A gloved hand works this outdoor isolator lever, 100,000 a year, through 50° between flanks of a 5 mm deep recess in the cover; it must bear 150 N at 42 mm from its axis, and may reach 52 mm out and 26 mm above the cover's face. Its spindle runs in a 12.2 mm bore down to 10.2 mm below the face, under a 1.5 mm O-ring in a 14.4 mm gland, inside an 18 mm collar that rises 2.4 mm from the recess's floor; a fork then grips it with four 2.6 mm keys, from 3.4 mm radius outward and 10.4 to 14.1 mm below the face, and a 3.5 mm tapping screw. Opposite the handle at mid swing, a 9.5 mm high wall 20.9 mm from the axis has a 7 mm hole, 3.9 mm above the face, where a 5 or 6 mm shackle must block the lever at OFF. Beside the lever's tail at ON and at OFF, this wall comes in to 17.8 mm from the axis.

Handle, rain hood, lock bolt and spindle are one PC V0 moulding, so no joint between hand and spindle can work loose.

- **Blade.** It reaches 45 mm from the axis and is 8.2 mm wide at its foot. Pockets from below leave side walls of 2.1 mm, which cool evenly.
- **Disc.** It is 29.6 mm across and hangs over the bearing's collar, so rain has no straight way to the O-ring.
- **Spindle.** At 12 mm it leaves the O-ring a 1.2 mm gap. The mould parts at the disc's lower edge, so no flash crosses the seal. Bolt and nose overhang the disc, so the mould also needs a slide, drawn out past the tail, to shape the space under them; neither half could leave the 0.4 mm slit between bolt and disc.
- **Keyways.** Four slots take the fork's keys. 150 N × 42 mm = 6.3 N m on four faces of 2.5 x 3.7 mm at 4.65 mm radius gives about 37 MPa, which PC bears.
- **Lock bolt.** Its 17.5 mm radius passes 3.4 mm from the wall at the hole, so a 5 mm shackle stands in its way. At the ends of the swing it clears the wall by only 0.3 mm, so it can't grow. The nose above it runs 10 mm over the face and clears the wall by 0.5 mm.

The part in build123d (millimetres):

```python
"""Lever."""

from build123d import *

DRAFT = 0.5
CUT, KEEP = Mode.SUBTRACT, Mode.INTERSECT
WALL = 2.5
V_DEPTH = 5
DISC_R = 14.8
GUARD_H = 9.5
BLADE_W, BLADE_L, BLADE_DRAFT = 8.2, 45, 3.5
TIP_H, TAIL_H, TAIL_L, NOSE_L, NOSE_Z = 11.5, 14, 14, 20.5, GUARD_H + 0.5
BOLT_R, BOLT_TOE, BOLT_Z = 17.5, 4.8, 0.4
WING_H, WING_T, WING_ARC = 9, 1.8, 38
LEVER_Z = 0.3 - V_DEPTH
SPINDLE_D = 12
BEARING_FOOT = -10.2
FORK_TOP = BEARING_FOOT - 0.2
SPINDLE_END = FORK_TOP - 3.7
KEY_W, KEY_ROOT = 2.6, 3.3  # four keys of the fork lie in the spindle's end
FIX_PILOT = 3
MIDDLE = [(0, 0)]
KEYS = [Rot(Z=turn) * Pos(KEY_ROOT + SPINDLE_D / 4, 0) for turn in range(0, 360, 90)]


def drafted(outline, z0, z1, draft=DRAFT, mode=Mode.ADD):
    """Extrudes an outline from z0, where it is widest, to z1."""
    extrude(outline.moved(Pos(Z=z0)), z1 - z0, taper=draft, mode=mode)


def block(length, width, z0, z1, at=MIDDLE, r=0, draft=DRAFT, mode=Mode.ADD):
    """Drafted rectangular pads or pockets."""
    with BuildSketch() as plan, Locations(at):
        RectangleRounded(length, width, r) if r else Rectangle(length, width)
    drafted(plan.sketch, z0, z1, draft, mode)


def boss(d, z0, z1, at=MIDDLE, draft=DRAFT, mode=Mode.ADD):
    """Drafted round bosses or holes."""
    with BuildSketch() as plan, Locations(at):
        Circle(d / 2)
    drafted(plan.sketch, z0, z1, draft, mode)


with BuildPart() as wing:  # blanks the padlock hole at ON
    with BuildSketch(Plane.YZ):
        Polygon((-TAIL_L, 0), (WING_T - TAIL_L, 0), (WING_T - TAIL_L - 0.2, WING_H), (0.2 - TAIL_L, WING_H), align=None)
    revolve(revolution_arc=90)
    split(bisect_by=Plane(Rot(Z=WING_ARC) * Pos(Z=WING_H) * Rot(Y=55)), keep=Keep.BOTTOM)
with BuildPart() as bolt:
    with BuildSketch():
        Polygon((-BOLT_TOE, -BOLT_R - 1), (3.1, -BOLT_R - 1), (3.1, -10), (-3.1, -10), (-BOLT_TOE, 1.5 - BOLT_R), align=None)
        Circle(BOLT_R, mode=KEEP)
    extrude(amount=NOSE_Z, taper=DRAFT)
    block(2 * BLADE_W, BLADE_W, 0, BOLT_Z, [(0, -TAIL_L - BLADE_W / 2)], draft=0, mode=CUT)  # clears the cover's face
with BuildPart() as lever:
    with BuildSketch(Plane.YZ):
        Polygon((-TAIL_L, LEVER_Z), (BLADE_L, LEVER_Z), (BLADE_L - 3, TIP_H), (3.5 - NOSE_L, TAIL_H),
                (0.1 - NOSE_L, NOSE_Z + 1.5), (-NOSE_L, NOSE_Z), (-TAIL_L, NOSE_Z), align=None)
    extrude(amount=BLADE_W, both=True)
    block(BLADE_W, 3 * BLADE_L, LEVER_Z, TAIL_H + 1, draft=BLADE_DRAFT, mode=KEEP)
    fillet([e for e in lever.edges() if e.center().Z > NOSE_Z + 1.6 or (e.center().Y > DISC_R and e.center().Z > 0)], 1)
    boss(2 * DISC_R, LEVER_Z, 0, draft=1)
    add(wing)
    add(bolt)
    boss(2 * DISC_R - 4, LEVER_Z, -WALL, mode=CUT)  # the disc hoods the bearing
    boss(SPINDLE_D, -WALL, SPINDLE_END)
    block(SPINDLE_D / 2, KEY_W + 0.1, SPINDLE_END, FORK_TOP + 0.1, KEYS, mode=CUT)
    boss(FIX_PILOT, SPINDLE_END, TAIL_H - 3, mode=CUT)
    for y0, y1, top in ((2 - TAIL_L, -6.2, TAIL_H), (6.2, BLADE_L - 4.5, TIP_H)):  # the blade is cored from below
        block(BLADE_W - 4.2, y1 - y0, LEVER_Z, top - 2, [(0, (y0 + y1) / 2)], draft=BLADE_DRAFT, mode=CUT)

result = lever.part
```
